Four of these hold a cart's load deck above its body, so 800 a year. Heights are from the steel flange on which the post stands.

The flange has two M5 nuts, 40 mm apart along the cart. The deck's underside is at 81 mm, and an M6 countersunk screw comes down through the deck on the post's axis. A 2 mm lid lies on the flange round the post, with a window of 54 × 34 mm, the long side along the cart. For service the lid is lifted off over the standing post.

A laser scanner looks out between lid and deck, so the post should hide as little as possible.

Loads: 380 N down from the payload, doubled when a tote is dropped; 230 N up when someone shoves the mast; 100 N sideways at the top.

Strength isn't what sizes this post. 100 N at 81 mm is 8 N m, under 2 MPa in a 30 mm square. The fixings and the lid's window decide.

The foot is 50 × 30 × 8 mm, so the lid passes it with 2 mm to spare on each side. Above the foot the post is 30 mm square, which leaves a 10 mm ledge at each end. The heads of M5 cap screws are 8.5 mm wide and just fit there, 40 mm apart. A thicker shaft would cover them and hide more from the scanner.

The top has an M6 thread, 14 mm deep. I mill it from 6061 flat bar: both ends are faced and drilled, then the two steps are cut, which sets the 81 mm height directly. Powder coating leaves the thread masked.

The model, in CadQuery:

```python
"""Deck post."""

import cadquery as cq

CLEAR = {2.5: 2.7, 3: 3.4, 4: 4.5, 5: 5.5, 6: 6.6}  # clearance holes, ISO 273
PITCH = {2.5: 0.45, 3: 0.5, 4: 0.7, 5: 0.8, 6: 1, 22: 1}
LID_Z = 210
DECK_Z = 296
POST = 30
POST_FOOT = (50, 8)
POST_PITCH = 40
POST_THREAD = 14
DECK_T = 5
DECK_UNDER = DECK_Z - DECK_T
POST_H = DECK_UNDER - LID_Z


def tap(place, d, depth, spare=3):
    """Blind tapped hole, down from place: the thread, and the drill's hole, some pitches deeper, with its point."""
    core, run_out = d - PITCH[d], depth + spare * PITCH[d]
    return (
        cq.Workplane("XZ", origin=place)
        .polyline([
            (0, 0),
            (d / 2, 0),
            (d / 2, -depth),
            (core / 2, -depth),
            (core / 2, -run_out),
            (0, -run_out - 0.3 * core),
        ])
        .close()
        .revolve(360, (0, 0), (0, 1))
    )


BASE = (True, True, False)

post = (
    cq.Workplane("XY")
    .box(POST_FOOT[0], POST, POST_FOOT[1], centered=BASE)
    .union(cq.Workplane("XY").box(POST, POST, POST_H, centered=BASE))
    .cut(
        cq.Workplane("XY")
        .pushPoints([(-POST_PITCH / 2, 0), (POST_PITCH / 2, 0)])
        .circle(CLEAR[5] / 2)
        .extrude(12, both=True)
    )
    .cut(tap((0, 0, POST_H), 6, POST_THREAD))
)

result = post
```
